Datum: robot's centre at floor level; x rearward, y across, z up, in mm.
- Closes the opening over a pool robot's rear filter; the owner opens it after every run, without tools.
- The outer face continues the body's dome (surface supplied). The opening runs from a low edge at x 163, z 196.5, 210 wide, to a bay of radius 60 round the central outlet; it is 340 wide at most.
- Hinge rod: 5 mm, along y at x 156, z 188, in cradles at y ±101.4 to ±104.3. Swing: at least 75 degrees.
- Frame shelves at x 48.5 to 67: edges at y ±148, undersides at z 224. They may hold the lid shut; it should open with 15 to 30 N.
- The filter's lifting loop ends at z 217, x 96. The filter must not rise by 6 mm.
- Suction of 0.05 bar below; sun and chlorine above.
- 20,000 a year.

The lid faces the sun and needs springy snaps, so it is moulded in ASA with hinge and catches in one piece.

It leaves its seat along a line 22 degrees off upright, and is drawn from the mould the same way. Its edge tapers like a plug, so it centres itself and suction pulls it tighter. The dome's wall is 3 mm.

Two ears just inside the cradles snap on to the rod. Their mouths are 4.4 mm for a rod of 5 mm, and a slit 1.6 mm wide, which runs 6.5 mm beyond each seat, lets the jaws spring. Two tabs hook 0.7 mm under the shelves. The hooks' holding faces are ramps, so a pull on the lid opens them.

Two ribs hang 1 mm above the filter's loop, so it can rise only 1 mm, not 6 mm. Slides form the barbs and the rod's holes.

CAD program (CadQuery, mm):

```python
"""Rear lid."""

import math
import cadquery as cq

WALL = 3
DRAFT = 1
LEAST_DRAFT = 0.6
SEAM = 0.4  # gap between two covers
SIDES = (-1, 1)
SKIN = [
    (10, 200, 208, 194, 11, 12.5), (27, 222, 232, 195, 11.7, 13.5), (44, 228, 241, 196, 12, 14.5), (61, 227, 240, 197, 11.8, 13.5),
    (78, 220, 230, 198, 10, 11.4), (93, 209, 217, 198, 7.4, 8.7), (105, 192, 203, 198, 5.7, 7.2), (121, 180, 190, 197, 4.4, 5.9),
    (140, 174, 179, 197, 3.5, 4.8), (160, 172, 172, 196, 3.25, 4.3), (180, 169, 168, 195, 3.2, 4.1), (200, 162, 165, 193, 3.15, 4),
    (218, 149, 161, 187, 3, 3.9), (233, 131, 151, 177, 2.9, 3.7), (245, 109, 134, 160, 2.7, 3.3), (254, 86, 112, 135, 2.55, 3),
    (260, 65, 88, 106, 2.4, 2.7), (263.5, 45, 61, 73, 2.2, 2.3), (265, 26, 34, 38, 2, 2),
]
FENDER_OUT, FENDER_STEP = 12, 40
FENDER_RIDGE = (40, 62, 81, 94, 105, 115, 122, 125, 119, 105, 86, 64)
FENDER_CREASE = (-14, 0, 18, 31, 41, 48, 53, 54, 46, 28, 5, -16)
SHOULDER_HEIGHT, CREASE_HEIGHT = 31, 26
LID_HALF = 105
LID_FOOT = 196.5
ROD_D = 5
ROD_AT = (156, 188)
ROD_RECESS = 8.3
LID_PLAY = 0.2
LID_EASE = 0.5  # beyond the tub's rim the seam is wider, for there the lid's edge swings outward
EAR_MOUTH = 4.4
EAR_SLIT = (9, 1.6, 10)
LID_LEAN = 22  # the way a lid leaves its seat
LID_FOCUS = (85, 152)  # the seam round a lid points here
LID_EDGE = [
    (168, 104.5, 175), (163, 105, 196), (161, 107, 209), (156, 115, 219), (144, 137, 224), (127, 156, 226), (103, 167, 230),
    (78, 170, 233), (58, 169, 237), (47, 161, 243), (44, 142, 251), (43, 115, 258), (41, 85, 262), (37, 47, 264),
]
LID_BAY = (60, 261)  # radius and height of the bay round the grille
SCOOP_FLOOR = 227
SHELF_Y = 148
CATCH_X = 57
CATCH_BARB = 0.7
TUB_X = 138
INTAKE_X = 96
TRAY_Z, TRAY_WALL = 44.5, 2.5
WEDGE_HEIGHT = 150
LIFT_TAB_HEIGHT = 20
HOLD_DOWN_Y = 27
HOLD_DOWN_GAP = 1

LID_WAY = cq.Vector(math.sin(math.radians(LID_LEAN)), 0, math.cos(math.radians(LID_LEAN)))


def tan(degrees):
    return math.tan(math.radians(degrees))


def polar(r, degrees):
    return r * math.cos(math.radians(degrees)), r * math.sin(math.radians(degrees))


def ruled_loft(*rings):
    return cq.Workplane(obj=cq.Solid.makeLoft(list(rings), True))


def eased(values, t):
    """A smooth curve through evenly spaced values, t steps from the first."""
    k = min(max(int(t), 0), len(values) - 2)
    u, b, c = t - k, values[k], values[k + 1]
    a, d = values[k - 1] if k else 2 * b - c, values[k + 2] if k + 2 < len(values) else 2 * c - b
    return b + u * (c - a + u * (2 * a - 5 * b + 4 * c - d + u * (3 * (b - c) + d - a))) / 2


def ramp(t):
    t = min(max(t, 0), 1)
    return t**3 * (10 - 15 * t + 6 * t * t)


def skin_point(row, angle, swell=FENDER_OUT):
    """The skin at a row of SKIN (which may lie between two), angle degrees round from the rear."""
    z, front, rear, side, full_front, full_rear = (eased(column, row) for column in zip(*SKIN))
    c, s = polar(1, angle)
    n = 2 + ((full_front if c < 0 else full_rear) - 2) * (1 + 0.55 * (c * c - s * s))  # flatter across the ends than along the flanks
    k = (abs(c) ** n + abs(s) ** n) ** (-1 / n)
    x = (front if c < 0 else rear) * k * c
    station = x / FENDER_STEP + (len(FENDER_RIDGE) - 1) / 2
    fender = ramp((eased(FENDER_RIDGE, station) - z) / SHOULDER_HEIGHT + 0.77) * ramp((z - eased(FENDER_CREASE, station) + 3) / CREASE_HEIGHT)
    return cq.Vector(x, (side + swell * fender * (k * s) ** 4) * k * s, z)


def skin_normal(row, angle):
    along = skin_point(row, angle + 0.2, 4) - skin_point(row, angle - 0.2, 4)
    up = skin_point(row + 0.1, angle, 4) - skin_point(row - 0.1, angle, 4)
    return along.cross(up).normalized()


def dome(wall=0):
    """The body from just below the rollers' tops to its own top."""
    rows = [k / 2 for k in range(8, 2 * len(SKIN) - 1)]
    angles = [90 + 5 * k for k in range(72)]
    rings = []
    for row in rows:
        points = [skin_point(row, a) for a in angles]
        if wall:
            z = points[0].z + {rows[0]: -1, rows[-1]: -wall}.get(row, 0)
            points = [p - skin_normal(row, a) * wall for p, a in zip(points, angles)]
            if row in (rows[0], rows[-1]):
                points = [cq.Vector(p.x, p.y, z) for p in points]
        curve = cq.Edge.makeSpline(points, periodic=True, parameters=list(range(len(points) + 1)))
        rings.append(cq.Wire.assembleEdges([curve]))
    return cq.Workplane(obj=cq.Solid.makeLoft(rings))


def lid_opening():
    """A cone through a lid's edge: the lid sits in the top frame like a plug."""
    focus = cq.Vector(LID_FOCUS[0], 0, LID_FOCUS[1])

    def ring(reach):
        def seen(x, y, z):
            p = cq.Vector(x, y, z) - focus
            return focus + p * (reach / p.dot(LID_WAY))

        left, right = ([seen(x, s * y, z + LID_EASE * (x > TUB_X)) for x, y, z in LID_EDGE] for s in SIDES)
        ear = math.degrees(math.atan2(LID_EDGE[-1][1], LID_EDGE[-1][0]))
        bay = [left[-1], *(seen(*polar(LID_BAY[0], ear * k / 3), LID_BAY[1] + abs(k)) for k in range(-2, 3)), right[-1]]
        return cq.Wire.assembleEdges([
            cq.Edge.makeSpline(left),
            cq.Edge.makeSpline(bay),
            cq.Edge.makeSpline(right[::-1]),
            cq.Edge.makeLine(right[0], left[0]),
        ])

    return ruled_loft(ring(50), ring(230))


def catch_groove():
    """Where the edge of the left shelf lies in a catch; its lower side is a ramp, which a pull of 15 to 30 N on the lid opens."""
    top, under, y = SCOOP_FLOOR + 0.8, SCOOP_FLOOR - WALL, 0.2 - SHELF_Y
    return (
        cq.Workplane("YZ", origin=(CATCH_X + 1.5 - 9.5, 0, 0))
        .polyline([(y, top), (y, under), (y - 1.1, under - 0.75), (-250, under - 0.75), (-250, top)])
        .close()
        .extrude(19)
    )


def lid_catches():
    """Two sprung tabs, whose barbs snap under the top frame's shelves"""
    at, y = cq.Vector(CATCH_X, 0, SCOOP_FLOOR - WALL), SHELF_Y + CATCH_BARB
    blade = [(y - 1.9, -7), (y - 1.2, -7), (y, -1.4), (y + 0.42, 45), (y - 2.38, 45)]

    def ring(dx):
        return cq.Wire.makePolygon([at + cq.Vector(dx * (1 + h / 250), -b, 0) + LID_WAY * h for b, h in blade], close=True)

    return ruled_loft(ring(-6), ring(6)).cut(catch_groove()).mirror("XZ", union=True)


def lid_ears():
    """Two slit ears, which snap on to the hinge rod."""
    at = cq.Vector(ROD_AT[0], -LID_HALF + 4.5, ROD_AT[1])
    r, length, thickness = ROD_RECESS - 1.3, 24, 5
    side = cq.Workplane(cq.Plane(at, LID_WAY, cq.Vector(0, 1, 0))).workplane(offset=-1)

    # a half circle round the rod, whose sides flare out towards the lid
    a, b = polar(r, DRAFT)
    foot = a + (length + b) * tan(DRAFT)
    ear = (
        side.moveTo(-b, a)
        .threePointArc((-r, 0), (-b, -a))
        .lineTo(length, -foot)
        .lineTo(length, foot)
        .close()
        .extrude(thickness)
    )

    # the rod's seat in an ear, and the slit above it that lets the jaws spring
    seat = side.circle(ROD_D / 2 + 0.02).extrude(thickness)
    slit = (
        side.transformed(rotate=(0, 0, EAR_SLIT[2] - LID_LEAN))
        .rect(EAR_SLIT[0], EAR_SLIT[1], centered=(False, True))
        .extrude(thickness)
    )
    jaw = [(0, EAR_MOUTH / 2), (-3, EAR_MOUTH / 2 + 0.1), (-r - 1, EAR_MOUTH)]
    mouth = side.polyline([*jaw, *((x, -y) for x, y in jaw[::-1])]).close().extrude(thickness)

    root = cq.Plane(at + LID_WAY * (length + 1) + cq.Vector(0, 1.5, 0), cq.Vector(0, 1, 0), LID_WAY * -1)
    blade = cq.Workplane(root).rect(3.5, 4 * r).extrude(length + r + 2, taper=LEAST_DRAFT)
    return ear.cut(seat).cut(slit).cut(mouth).intersect(blade).mirror("XZ", union=True)


def hold_downs():
    """Two ribs that let the cartridge rise by less than its collar is deep"""
    tip = cq.Vector(INTAKE_X, -HOLD_DOWN_Y, TRAY_Z + TRAY_WALL + WEDGE_HEIGHT + LIFT_TAB_HEIGHT + HOLD_DOWN_GAP)

    def ring(h):
        half, x0, x1 = 0.9 + h * tan(LEAST_DRAFT), -5 - h * tan(15), 5 + h * tan(DRAFT)
        corners = [(x0, -half), (x1, -half), (x1, half), (x0, half)]
        return cq.Wire.makePolygon([tip + LID_WAY * h + cq.Vector(x, y, 0) for x, y in corners], close=True)

    return ruled_loft(ring(0), ring(65)).mirror("XZ", union=True)


ears, catches = lid_ears(), lid_catches()

# the part of the dome that is a lid, and its room
plug = lid_opening().translate(LID_WAY * LID_PLAY).union(ears).union(catches)
room = dome(WALL).cut(ears).cut(catches).cut(hold_downs())
under = (
    cq.Workplane(origin=(0, 0, 60))
    .box(250, 300, LID_FOOT + SEAM / 2 - 60, centered=(False, True, False))
    .cut(ears)
)

result = dome().intersect(plug).cut(room).cut(under)
```
